Each folding arm of a squat rack needs a bearing at both ends, so that its paint never rubs on steel. That makes 24,000 a year.

The bearing goes into a round hole in a 6 mm steel plate. The hole is 29.2 mm bare and about 29.04 mm once painted. It turns on a clamped steel sleeve, 25 mm outside diameter and 9.9 mm long. One side of the arm faces flat steel, at least 44.5 mm across, and the bearing must keep the arm off it. The other side runs against a separate 1.5 mm thrust washer, which must lie on the arm and not on the bearing. Leave about 0.8 mm of end play in all.

Load is 1.25 kN sideways, swinging 84° for 10,000 folds, dry, at 0 to 40 °C.

Running dry against plated steel at slow speed suits acetal, and 24,000 a year pays for an injection mould. One moulding gives both the sleeve and the side face.

The flange is 44.5 mm across, as wide as the smallest steel face opposite, and 1.6 mm thick. With 6 mm of arm, 0.16 mm of paint on its two faces and the 1.5 mm washer, that leaves 0.64 mm of the 9.9 mm sleeve as end play. That is 0.16 mm under the 0.8 mm asked for. The arm still turns freely, but the flange must be thinned to 1.45 mm, with the shank's length kept; that leaves 0.79 mm. The shank is 29 mm, snug in the painted hole, and 5.6 mm long. It ends at least 0.4 mm inside the plate, so the thrust washer bears on the arm.

The bore is 25.25 mm at the shank's end and widens slightly toward the flange. The shank tapers by 0.5° a side and the flange's rim by 1°, so the piece leaves the mould. The walls stay between about 1.6 and 1.9 mm, or 1.45 and 1.9 mm with the thinner flange, and cool evenly. Pressure is 1,250 / (25 × 5.6) = 9 N/mm².

The part in FreeCAD (millimetres):

```python
"""Pivot bush."""

import math

import FreeCAD as App
import Part
from FreeCAD import Vector

WASHER_D = 44.5
BUSH_D = 29
BUSH_BORE = 25.25
BUSH_FLANGE = 1.6
BUSH_SHANK = 5.6

flange_top_r = WASHER_D / 2 - BUSH_FLANGE * math.tan(math.radians(1))
flange = Part.makeCone(WASHER_D / 2, flange_top_r, BUSH_FLANGE)

shank_top_r = BUSH_D / 2 - BUSH_SHANK * math.tan(math.radians(0.5))
shank = Part.makeCone(BUSH_D / 2, shank_top_r, BUSH_SHANK, Vector(0, 0, BUSH_FLANGE))

# The bore is BUSH_BORE at the top of the shank and widens towards the flange
bore_length = BUSH_FLANGE + BUSH_SHANK
bore_base_r = BUSH_BORE / 2 + bore_length * math.tan(math.radians(0.5))
bore = Part.makeCone(bore_base_r, BUSH_BORE / 2, bore_length)

result = flange.fuse(shank).cut(bore)
Part.show(result)
```
